- Two oval pistons, back to back, drive an air slide. Each needs one seal against the air in its own chamber; the space between the pistons has no pressure.
- Bore: oval with fully round sides, 25.5 x 14 mm, each +0.15 / 0, hard anodised. A steel band lies flush in its top.
- Piston: a groove 3.5 mm wide, starting 4.5 mm behind the face. Its floor is an oval of 21.5 x 10 mm. The piston can shift 0.1 mm sideways in the smallest bore, 0.175 mm in the widest.
- Pressure: up to 8 bar, 12 in test. At 12 bar the air pushes the seal against the groove's rear wall with 1.2 x (315 - 194) = about 145 N.
- Motion: 264 mm strokes at 0.5 m/s. The air is filtered but not oiled; the bore is greased once, at assembly.
- Friction must stay low, since it comes off the thrust.
- Quantity: 6,000 a year.

Pressure comes from one side only, so a U-shaped section with its mouth towards the chamber does the job. The air spreads the lips harder as it rises, and at low pressure they rub lightly. A squeezed solid ring would drag harder even with no pressure.

NBR suits air and grease, and the oval ring is moulded in one piece without a joint.

As moulded, the outer lip stands 0.4 mm beyond the bore's wall. The widest bore sets this: the wall lies 0.075 mm further out and the piston can sit 0.175 mm to one side, which would use up the whole of a 0.25 mm lip and leave no squeeze to seal at low pressure. With 0.4 mm, 0.15 mm of squeeze is left. In the smallest bore, on the side that the piston moves towards, the groove is only 1.9 mm deep, and the tips of the lips still keep 0.3 mm between them. The longer reach costs a little friction, so the steeper flare starts only above the heel, which presses on the bore no harder for it. The inner lip reaches 0.15 mm past the groove's floor and seals there. Both lips are about 0.8 mm thick.

The heel is solid for 1.5 mm, to take the 145 N against the groove's rear wall. Its back edge starts 0.15 mm clear of the bore, which shortens the rubbing face. The seal is 3 mm high in the 3.5 mm groove, which leaves the air a way in between the lips.

The part in OpenSCAD (millimetres):

```openscad
// Piston seal. A U-cup, drawn free: its lips press on bore and groove.

$fn = 96;

BORE_W = 25.5;
BORE_H = 14;
SEAL_DEPTH = 2;

root = -SEAL_DEPTH;

// A ring round the bore; the section's x counts outward from the bore's wall.
module oval_ring() {
    straight = (BORE_W - BORE_H) / 2;
    for (a = [0, 180])
        rotate([0, 0, a])
            translate([-straight, 0, 0]) {
                rotate([90, 0, 90])
                    linear_extrude(height = 2 * straight)
                        translate([BORE_H / 2, 0])
                            children();
                rotate([0, 0, 90])
                    rotate_extrude(angle = 180)
                        translate([BORE_H / 2, 0])
                            children();
            }
}

oval_ring()
    polygon([
        [root, 0],
        [-0.15, 0],
        [0.08, 1.5],  // top of the heel; the lip flares more steeply from here
        [0.4, 2.6],  // still touches the widest bore with the piston to one side
        [0.4, 3],
        [-0.4, 3],
        [-0.75, 1.5],
        [root + 0.7, 1.5],
        [root + 0.65, 3],
        [root - 0.15, 3]
    ]);
```
